Grit and splashes must be thrown off before they reach the rubber seal of a shaft bearing. This part turns with the inner ring at up to 2,500 rpm and shields the seal without touching it. Zero is the plane of the ball centres.

- Inner ring: ground land 33.7 mm in diameter, with a step up to 34.1 mm at 7 mm to stop against.
- Seal: stationary rubber face at 7.5 mm, from about 40 mm diameter outward.
- Outer ring: recess 45.4 mm in diameter, ending at 8.5 mm.
- Screw holes in the inner ring begin at 11.3 mm and stay free.
- It must hold by itself on every ring, although pressed parts vary.

Each bearing takes two, so 400,000 are needed a year.

A thin pressing is the cheapest shield: 0.46 mm DC01, blanked as a washer, crowned, its hole flanged into a collar, then blackened.

The collar is 0.1 mm smaller than the land. That is a stretch of 0.3%, past the yield of soft steel at about 0.1%, so the collar sizes itself on the ring and its grip hardly varies between parts. It holds over about 1.8 mm and stops against the step at 7 mm.

From a flat face at 9.5 mm, clear of the screw holes, the disc slopes back at 20° toward the seal. The rim is trimmed to 44.6 mm. It runs just inside the outer ring's end, with 0.4 mm to the recess and 0.4 mm to the rubber, so dirt meets a narrow, turning gap.

The part in OpenSCAD (millimetres):

```openscad
// Slinger.

$fn = 240;

OUTER_W = 17;
LAND_D = 33.7;
TRACK_Z = 7;
RECESS_D = 45.4;
SHEET = 0.46; // strip
BEND = 0.5;   // bend radius at the strip's middle
SLINGER_D = 44.6;
SLINGER_FLAT_D = 38.6;
SLINGER_Z = 9.5;
SLINGER_SLOPE = 20;
SLINGER_CROWN = 2;
GRIP = 0.1; // press fit of the slinger's collar: it stretches to size, so that its grip doesn't scatter
COLLAR_R = (LAND_D - GRIP + SHEET) / 2;
FACE_Z = SLINGER_Z - SHEET / 2;
SLINGER_DROP = (RECESS_D - SLINGER_FLAT_D) / 2 * tan(SLINGER_SLOPE);

function arc(centre, r, from, to, steps) =
    [for (i = [0 : steps]) let (a = from + (to - from) * i / steps)
        centre + r * [cos(a), sin(a)]];

// One skin of the strip, at a distance out from its middle line
function skin(out) = concat(
    [[COLLAR_R - out, TRACK_Z]],
    arc([COLLAR_R + BEND, FACE_Z - BEND], BEND + out, 180, 90, 24),
    arc([SLINGER_FLAT_D / 2 - SLINGER_CROWN * tan(SLINGER_SLOPE / 2), FACE_Z - SLINGER_CROWN],
        SLINGER_CROWN + out, 90, 90 - SLINGER_SLOPE, 10),
    [[RECESS_D / 2, FACE_Z - SLINGER_DROP] + out * [sin(SLINGER_SLOPE), cos(SLINGER_SLOPE)]]
);

function reversed(points) = [for (i = [len(points) - 1 : -1 : 0]) points[i]];

// A round pressing of thin strip
module slinger() {
    rotate_extrude()
        intersection() {
            polygon(concat(skin(SHEET / 2), reversed(skin(-SHEET / 2))));
            square([SLINGER_D / 2, OUTER_W]); // trimmed rim
        }
}

slinger();
```
